- The corner piece of an operator console's support: a post comes up into it, and an arm leaves it sideways. Cables pass through from one to the other.
- Post: 60 x 60 tube, wall 3, from below. Its axis is the datum. It ends 40 below the arm's axis.
- Arm: 60 x 60 tube, going right, joined through an end plate.
- Room: the machine's skirt is 48 to the left of the datum.
- Load: a person leans with 300 N on the tray's far edge, 580 to the right and 365 to the front. The console adds 200 N at 390 to the right.
- Indoors.

Mitring post into arm would leave a tight inside corner for the cables. A short, larger box between them gives them room. It spares no weld: the one round the post still carries all the bending.

I saw 102 mm of 80 x 80 x 4 tube in S235. Its sides are flat over 64 mm between the rounded corners, so the 60 mm post lands wholly on flat wall and can be welded all round. The tube starts 36 mm left of the post's axis, which leaves room for a closing plate before the skirt.

A 50 mm hole in the underside, on the post's axis, lets the cables in.

The load bends the hub with 300 x 0.58 + 200 x 0.39 = 252 N m. At the hole, its weakest section, that gives about 16 N/mm². The 110 N m of twist adds little.

The part in build123d (millimetres):

```python
"""Console hub. The post's axis stands at x = 1218, y = 0; the arm's axis lies at y = 0, z = 0."""

from build123d import *

ARM = 60
BRACKET = 80
BRACKET_WALL = 4
FLANGE_X = 1164
FLANGE_T = 12
HUB_START = 1182
HUB_END = 1284
DOWN = (0, 0, -1)
CUT = Mode.SUBTRACT
ON_BASE = (Align.CENTER, Align.CENTER, Align.MIN)


def flank(x):
    """Sketches in y and z; extrudes to the right."""
    return Plane.YZ.offset(x)


def seats(way, xs, ys, zs):
    """Places on a grid whose z axes point along way."""
    xs, ys, zs = ([v] if isinstance(v, (int, float)) else v for v in (xs, ys, zs))
    return [Plane((x, y, z), z_dir=way).location for x in xs for y in ys for z in zs]


def boss(d, z0, z1, places=(Pos(),), mode=Mode.ADD):
    with Locations(*[place * Pos(0, 0, z0) for place in places]):
        Cylinder(d / 2, z1 - z0, align=ON_BASE, mode=mode)


def bore(places, d, end, start=0):
    """Holes from depth start to depth end, measured from each place against its z axis."""
    boss(d, -end, -start, places, CUT)


def profile(plane, sketch, amount, mode=Mode.ADD):
    extrude(plane * sketch, amount=amount, dir=plane.z_dir, mode=mode)


def hollow(w, h, wall):
    """Section of a rectangular tube, EN 10219."""
    with BuildSketch() as section:
        RectangleRounded(w, h, 2 * wall)
        RectangleRounded(w - 2 * wall, h - 2 * wall, wall, mode=CUT)
    return section.sketch


RISER_X = FLANGE_X + 2 * FLANGE_T + ARM / 2

with BuildPart() as hub:
    profile(flank(HUB_START), hollow(BRACKET, BRACKET, BRACKET_WALL), HUB_END - HUB_START)
    bore(seats(DOWN, RISER_X, 0, -BRACKET / 2), 50, 4)

result = hub.part
```
